A sliding body cover on a patrol robot hangs on a horizontal beam, and a lead screw beside the beam pushes it in and out. Design the piece that ties the screw's nut to the beam's inner end. The beam is a plate 8 mm thick and 56 mm high. Take as datum a point on its mid-plane, 8 mm above its lower edge. The nut's axis lies 4 mm forward and 32 mm below; the nut has a 16 mm body and a flange with two 3.4 mm holes, 25 mm apart on a vertical line. The drive pushes with 70 N at most. At full travel this piece must also stop against two rail carriages, which stand 8 to 20 mm aft of the datum. It parks in a pocket that leaves 26 mm forward, 22 aft, 53 up and 51 down. Four a year, outdoors.

A flat plate does all of this, so it is laser-cut from 8 mm 6061, with the nut's bore and the small holes cut afterwards. It measures 36 × 97 mm and stays inside the pocket on every side.

Three M4 screws, 20 mm apart, go into the beam's end. The nut's body sits in a 16.2 mm hole, and its flange is held by two M3 threads in the plate. Since the nut hangs 24 mm below the beam's lower edge, 70 N bends the plate there with 1.7 N m. A section of 36 × 8 mm then sees 4.4 MPa, so stiffness and thread length set the thickness, not strength.

The aft edge reaches 16 mm behind the datum. That overlaps the carriages by 8 mm, so the plate itself is the end stop and no extra piece is needed.

The part in OpenSCAD (millimetres):

```openscad
/* Nut block. The origin is the brief's datum, at the middle of the plate's thickness; x points aft, y up. */

$fn = 96;

CLEAR_4 = 4.5;
PLATE = 8;
RAIL_H = 16;
BRACKET_Y = 20;
BEAM_Z = 20;
BEAM_H = 56;
NUT_D = 16;
NUT_PCD = 25;
OUT_SCREW = [-24, -32];
eps = 0.01;

BEAM_Y = BRACKET_Y - RAIL_H - PLATE / 2;
BEAM_END_Z = [-20, 0, 20];

nut = [BRACKET_Y + OUT_SCREW[0], OUT_SCREW[1]];

module drill(places, d) {
    for (p = places)
        translate([p[0], p[1], 0])
            cylinder(d = d, h = PLATE + 2 * eps, center = true);
}

module slab(x0, x1, y0, y1, radius) {
    offset(r = radius)
        offset(delta = -radius)
            translate([x0, y0])
                square([x1 - x0, y1 - y0]);
}

difference() {
    linear_extrude(height = PLATE, center = true)
        slab(nut[0] - 16, BRACKET_Y - 4, nut[1] - 17, BEAM_Z + BEAM_H / 2, 3);
    drill([nut], NUT_D + 0.2);
    drill([for (k = [-1, 1]) nut + [0, k * NUT_PCD / 2]], 3);
    drill([for (z = BEAM_END_Z) [BEAM_Y, BEAM_Z + z]], CLEAR_4);
}
```
